- Closes a flat strain wave gear in the side of a robot's forearm, and carries the outer bearing of its input shaft.
- Heights are outward from the forearm's side face, on the gear's axis; mm.
- Gear ring: 70 across, standing out to 2, with twelve M3 holes on a 62 circle. The screws also clamp this part.
- The gear's moving parts fill a circle of 51 up to height 1.7.
- Bearing 8 × 16 × 5, on the shaft at 1 to 6.
- Belt pulley: underside at 7. The belt pulls up to 69 N at height 11.5; the shaft's other bearing is centred at −12.5.
- One of the twelve screws comes through a cover's post, which bears on this part round that screw's hole, at height 5.
- The bearing must run true to the gear ring.
- 150 a year, indoors, under a cover.

The shaft must run true to the gear ring, so the ring itself locates the cap. A skirt with a 70 mm bore fits over the part of the ring that stands out. Skirt, seat and bearing bore are turned in one chucking from 6061-T6. The skirt ends 0.5 mm above the forearm, so the cap clamps on the ring alone.

The flange is 74 mm across, with its face at height 5 for the cover's post. That leaves 3 mm over the ring, and 2.3 mm over the gear, where a shallow recess keeps it clear of the moving parts.

A 22 mm hub rises to 6.7, 0.3 mm under the pulley. Inside it the 16 mm bore holds the outer 3 mm of the bearing, and a thin lip limits end play to 0.1 mm.

The belt loads this bearing with 69 × 24 / 16 = 104 N, or 104 / (16 × 3) = 2 MPa on the seat.

CAD program (FreeCAD, mm):

```python
"""J5 input cap. Its skirt centres it on the circular spline, and its bearing takes the belt's pull."""

import math
import FreeCAD as App
import Part
from FreeCAD import Vector

CLEAR = {2: 2.4, 3: 3.4, 4: 4.5, 5: 5.5, 6: 6.6, 10: 11}  # clearance holes
SERVO_100_REACH = 16
J5_BELT_WIDTH = 6
J5_SPLINE, J5_SPLINE_Z, J5_CIRCLE, J5_SCREWS = 70, (-4, 2), 62, 12
J5_FLANGE, J5_THICK = 74, 5  # the cap's flange: its width across, and the height of its face
J5_SEAT = 56
INPUT_BEARING_OUTSIDE, INPUT_BEARING_WIDTH = 16, 5
END_FLOAT = 0.1


def polar(radius, degrees):
    return radius * math.cos(math.radians(degrees)), radius * math.sin(math.radians(degrees))


def circle_of(diameter, count, first=0):
    return [polar(diameter / 2, first + 360 * k / count) for k in range(count)]


def half_section(points):
    """The profile (r, z) of a round piece."""
    corners = [Vector(r, 0, z) for r, z in points]
    return Part.Face(Part.makePolygon(corners + corners[:1]))


def pulley_length(belt_width):
    return belt_width + 3


J5_POINTS = circle_of(J5_CIRCLE, J5_SCREWS, 180)
CUP_ROOM = J5_SEAT - 3
INPUT_BEARING_Z = 1  # underside of the shaft's outer bearing
J5_PULLEY_Z = SERVO_100_REACH - pulley_length(J5_BELT_WIDTH)
CAP_LIP, CAP_HUB, CAP_RECESS = INPUT_BEARING_Z + INPUT_BEARING_WIDTH + END_FLOAT, INPUT_BEARING_OUTSIDE + 6, J5_SPLINE_Z[1] + 0.7
INPUT_CAP = [(INPUT_BEARING_OUTSIDE / 2 - 1, J5_PULLEY_Z - 0.3), (CAP_HUB / 2, J5_PULLEY_Z - 0.3), (CAP_HUB / 2, J5_THICK), (J5_FLANGE / 2, J5_THICK), (J5_FLANGE / 2, 0.5), (J5_SPLINE / 2 + 0.3, 0.5), (J5_SPLINE / 2, 0.8),
             (J5_SPLINE / 2, J5_SPLINE_Z[1]), (CUP_ROOM / 2, J5_SPLINE_Z[1]), (CUP_ROOM / 2, CAP_RECESS), (INPUT_BEARING_OUTSIDE / 2 + 0.3, CAP_RECESS), (INPUT_BEARING_OUTSIDE / 2, CAP_RECESS + 0.3),
             (INPUT_BEARING_OUTSIDE / 2, CAP_LIP), (INPUT_BEARING_OUTSIDE / 2 - 1, CAP_LIP)]

cap = half_section(INPUT_CAP).revolve(Vector(0, 0, 0), Vector(0, 0, 1), 360)
cap = cap.cut([Part.makeCylinder(CLEAR[3] / 2, J5_THICK, Vector(x, y, 0)) for x, y in J5_POINTS])

result = cap
Part.show(result)
```
